A robot's forearm is an open casting with a removable cover, and this seal between their rims keeps out splashes to IP54; a fitter places it by hand before the cover goes on, on 2,000 arms a year. The casting's flat rim is 3.5 mm wide, and its outer edge is an arc of radius 43.4 mm about the datum and one of 34.8 mm about x = 225 mm, joined by tangents; the cover's rim lies on the outer 2.8 mm. Seven stops on the cover, 5.6 mm across, hold the rims 1 mm apart, each over a screw hole in the casting, at (x, y) = (−33, 0), (12, ±32.5), (120, ±30) and (244.5, ±22) mm.

Both rims are flat, so the seal can be cut from sheet with a steel rule die, which is cheap to make and change. I take soft foam 1.5 mm thick. The stops let it be squeezed by a third, to 1 mm, however hard the screws are tightened.

The strip starts 0.4 mm inside the casting's edge, so that it doesn't show or peel, and ends at the rim's inner edge. That makes it 3.1 mm wide, of which 2.4 mm lies under the cover's rim and does the sealing.

A strip this thin and 300 mm long is limp and hard to lay true. Seven eyes, 10.6 mm wide, reach inward from it. Their 6 mm holes are centred on the screw holes, which shows the fitter where the strip belongs, and they clear the stops by 0.2 mm all round. The two holes at x = 244.5 mm cut 1.1 mm into the strip, so only 2 mm of it is left to seal beside them.

The part in CadQuery (millimetres):

```python
"""Forearm gasket."""

import math
import cadquery as cq

FORE_LENGTH = 225
WALL = 3.5
FORE_ENDS = (43.4, 34.8)  # half widths at elbow and wrist
FORE_POSTS = [(0, -33), *[(s * x, z) for x, z in ((32.5, 12), (30, 120), (22, 244.5)) for s in (-1, 1)]]
FOAM = 1.5
STOP_D = 5.6


def link_outline(halves, length):
    """Two round ends and their tangents, along X."""
    (a, b), s = halves, (halves[0] - halves[1]) / length
    c = math.sqrt(1 - s * s)
    return (
        cq.Workplane("XY")
        .moveTo(a * s, a * c)
        .threePointArc((-a, 0), (a * s, -a * c))
        .lineTo(length + b * s, -b * c)
        .threePointArc((length + b, 0), (length + b * s, b * c))
        .close()
    )


halves = FORE_ENDS
length = FORE_LENGTH
posts = FORE_POSTS


def flat(inset):
    return link_outline([half - inset for half in halves], length).extrude(FOAM)


seal = flat(0).cut(flat(WALL))
for x, z in posts:
    angle = math.degrees(math.atan2(x, z - min(max(z, 0), length)))
    lug = (
        cq.Workplane("XY")
        .center(6, 0)
        .slot2D(12 + STOP_D + 5, STOP_D + 5)
        .extrude(FOAM)
        .rotate((0, 0, 0), (0, 0, 1), angle)
        .translate((z, x, 0))
    )
    seal = seal.union(lug)

holes = cq.Workplane("XY").pushPoints([(z, x) for x, z in posts]).circle(STOP_D / 2 + 0.2).extrude(FOAM)
seal = seal.cut(holes).intersect(flat(0.4))

result = seal
```
